A glass syringe hangs by its flange in a pump's body, and this part adapts the one to the other, so that another syringe size needs only a new adapter and clamping plate. The body has a bore of 36.3 mm with a recess 42.3 mm across and 6 mm deep at its top face; the syringe has a barrel of 19 mm, an end cap of 25 mm that must pass through from above, and a flange 30 mm across and 4 mm thick whose top lies level with the body's top face. An O-ring of 26 x 2 mm under the glass flange is to be squeezed to 1.6 mm, the pump presses the syringe down with up to 200 N, and sixty are used a year.

The end cap sets the bore: 26 mm lets its 25 mm through, so the syringe drops in and lifts out whole. Outside, the sleeve is 36 mm across with a 42 x 6 mm flange, 0.3 mm under the body's bore and recess. It reaches 20 mm down, which keeps it upright.

The seat for the glass is 30.3 mm across and 5.6 mm deep, the 4 mm of the flange plus 1.6 mm for the squeezed O-ring. Pushed down, the glass therefore bears on rubber, not on a hard edge. Under 200 N the wall round the seat, a ring from 30.3 to 36 mm across with 297 mm², takes 0.7 MPa.

That is little enough for printed resin, and a new syringe size then costs only a changed file. I print it upright with the seat on top, so no supports touch the face that the O-ring needs smooth. Chamfers of 0.5 mm lead the sleeve into the body and the glass into its seat.

CAD program (FreeCAD, mm):

```python
"""Syringe sleeve. z = 0 is the top face."""

import FreeCAD as App
import Part
from FreeCAD import Vector

PRINT_PLAY = 0.3  # across a printed pocket
LEAD_IN = 0.5
SLEEVE_D, SLEEVE_L, SLEEVE_FLANGE, SLEEVE_FLANGE_T = 36, 20, 42, 6
BARREL_FLANGE = 30
BARREL_FLANGE_T = 4
CUSHION_BORE = 26
CUSHION_GAP = 1.6


def rod(d, z0, z1):
    return Part.makeCylinder(d / 2, z1 - z0, Vector(0, 0, z0))


def lead_in(d, z):
    """The chamfer at the mouth of a bore that opens upwards."""
    return Part.makeCone(d / 2, d / 2 + LEAD_IN, LEAD_IN, Vector(0, 0, z - LEAD_IN))


bore = CUSHION_BORE
sleeve = Part.makeCone(SLEEVE_D / 2 - LEAD_IN, SLEEVE_D / 2, LEAD_IN, Vector(0, 0, -SLEEVE_L))
sleeve = sleeve.fuse(rod(SLEEVE_D, LEAD_IN - SLEEVE_L, -SLEEVE_FLANGE_T))
sleeve = sleeve.fuse(rod(SLEEVE_FLANGE, -SLEEVE_FLANGE_T, 0))
sleeve = sleeve.cut(rod(bore, -SLEEVE_L, 0))
sleeve = sleeve.cut(rod(BARREL_FLANGE + PRINT_PLAY, -BARREL_FLANGE_T - CUSHION_GAP, 0))
sleeve = sleeve.cut(lead_in(BARREL_FLANGE + PRINT_PLAY, 0))

result = sleeve.removeSplitter()
Part.show(result)
```
